Eight C-shaped frames carry the bed of a 3.2 m sheet metal brake. This rail ties them together at the back and rests on the stand.

Take the clamp's nose tip, at bed level, as datum, in mm. The frames stand 414 apart, symmetrical about the brake's middle. Each has a notch for the rail, with an upright face 576 back and a level face 42 down. The frame's foot above it is 8 thick and drilled 9 at 32 either side of the frame's middle, 596 back.

The stand's two seats touch the rail from below, 82 down. They have 9 holes 596 back, at 681 and 739 either side of the middle. Fitters lift the brake off the stand for transport, and should not have to look for loose bolts.

As worst case let the rail alone carry brake, cutter and sheet: 1,250 N, or 156 N a frame. The van takes 3.6 m. Rain and dust are normal. We build 400 a year.

The notches and the stand's seats leave 40 mm of height, so the rail is a 40 × 40 hollow profile, 3250 long, extruded in 6063-T6.

Its walls are 2.5 thick. An M8 thread would have only two turns in that, so a rib inside the top wall brings the metal to 10, which gives eight turns. The rib comes free with the die and serves all 20 threads: two for each frame and four for the stand.

Below the stand's four threads the bottom wall has plain 9 holes. The bolts screw down through the rib and out below, and stay in the rail when their nuts come off.

Two frames at each end overhang the stand's outer bolts, by 710 and 296. They bend the rail with 156 × (0.710 + 0.296) = 157 N m. At the bolt holes that is about 42 MPa, well below the alloy's yield of about 170.

The model, in FreeCAD:

```python
"""Rear rail.

The origin is the rail's centre, 596 behind the nose tip and 62 below bed level, in the brake's middle.
x runs along the rail, y to the rear and z up.
"""

import math

import FreeCAD as App
import Part
from FreeCAD import Vector

overall_length = 3250
frame_count, frame_pitch = 8, 414
frame_xs = [(k - (frame_count - 1) / 2) * frame_pitch for k in range(frame_count)]
stand_x = 710
clear_m8 = 9
edge_break = 0.3
rail_size, rail_wall, rail_r = 40, 2.5, 2
rail_rib_w, rail_rib_t = 14, 10
foot_bolt_x = 32
seat_bolt_x = 29
seat_bolt_xs = [side * stand_x + way * seat_bolt_x for side in (-1, 1) for way in (-1, 1)]
UP = Vector(0, 0, 1)
DOWN = Vector(0, 0, -1)


def outline(*corners):
    """A face across the rail's low x end, through rounded corners (y, z, radius)."""
    points = [Vector(-overall_length / 2, y, z) for y, z, r in corners]
    arcs = []
    for i, (y, z, r) in enumerate(corners):
        corner = points[i]
        back = (points[i - 1] - corner).normalize()
        ahead = (points[(i + 1) % len(points)] - corner).normalize()
        half_angle = back.getAngle(ahead) / 2
        reach = r / math.tan(half_angle)
        middle = corner + (back + ahead).normalize() * (r / math.sin(half_angle) - r)
        arcs.append((corner + back * reach, middle, corner + ahead * reach))
    edges = []
    for i, (start, middle, end) in enumerate(arcs):
        edges.append(Part.LineSegment(arcs[i - 1][2], start).toShape())
        edges.append(Part.Arc(start, middle, end).toShape())
    return Part.Face(Part.Wire(edges))


def cut_edges(part):
    """The edges where a profile along x is sawn off."""
    return [e for e in part.Edges if abs(abs(e.CenterOfMass.x) - overall_length / 2) < 1e-4]


along = Vector(overall_length, 0, 0)
outside = rail_size / 2
rail = outline(*[(y, z, rail_r) for y, z in (
    (outside, -outside), (outside, outside), (-outside, outside), (-outside, -outside))]).extrude(along)
inside, rib_side, rib_face = rail_size / 2 - rail_wall, rail_rib_w / 2, rail_size / 2 - rail_rib_t
half = [(inside, -inside, 1), (inside, inside, 1), (rib_side + 2, inside, 2), (rib_side, rib_face, 1)]
rail = rail.cut(outline(*half, *[(-y, z, r) for y, z, r in reversed(half)]).extrude(along))
rail = rail.makeChamfer(edge_break, cut_edges(rail))

bores = [Part.makeCylinder(8 / 2, rail_rib_t, Vector(x + side * foot_bolt_x, 0, rail_size / 2), DOWN)
         for x in frame_xs for side in (-1, 1)]  # M8
bores += [Part.makeCylinder(8 / 2, rail_rib_t, Vector(x, 0, rail_size / 2), DOWN)
          for x in seat_bolt_xs]  # M8
bores += [Part.makeCylinder(clear_m8 / 2, rail_wall, Vector(x, 0, -rail_size / 2), UP)
          for x in seat_bolt_xs]

result = rail.cut(bores)
Part.show(result)
```
